The open top of a round water tank, Ø3,280 outside with a wall of 8, must be stiffened and must prop four guide posts. The posts are 120 square; their inner faces lie 1,860 from the tank's axis, one every 90°. Wind presses a post with up to 4 kN. Inside the tank a bell, Ø3,110, rises and sinks, and its guide wheels come down to 100 above the tank's edge. The ring is made in two like halves and stands outdoors over water, which makes 40 halves a year.

Each half is cut flat from S235 plate 50 thick and welded on the tank's edge. A half ring takes up 3,400 × 1,750, so it fits a plate 2 m wide; a whole ring wouldn't.

The ring runs from a radius of 1,620 to 1,700. It overlaps the tank's wall on both sides, which leaves room for a weld inside and outside, and stays 65 clear of the bell. The thickness leaves 50 under the lowest wheel.

Two ears, 90° apart, reach out to 1,860 and end flat against the posts. They are 100 wide, so the post's face shows 10 on each side for the weld. Being part of the plate, they need no brackets. There is also a lug, 50 wide, midway between them. Paint guards against rust.

The part in build123d (millimetres):

```python
"""Holder rim. Half of the rim, with the ears that tie two posts, and a lug between them."""

from build123d import *

RIM_D = 3400
RIM_BORE = 3240
RIM_T = 50
RIM_LUG = 50
POST = (120, 120, 6)
POST_R = 1920

with BuildPart() as part:
    with BuildSketch():
        Circle(RIM_D / 2)
        Rectangle(2 * RIM_D, RIM_D, align=(Align.CENTER, Align.MIN), mode=Mode.INTERSECT)
        with PolarLocations(0, 2, 45, 180):
            Rectangle(POST_R - POST[0] / 2, POST[1] - 20, align=(Align.MIN, Align.CENTER))
        Rectangle(RIM_LUG, RIM_D / 2 + RIM_LUG, align=(Align.CENTER, Align.MIN))
        Circle(RIM_BORE / 2, mode=Mode.SUBTRACT)
    extrude(amount=RIM_T)

result = part.part
```
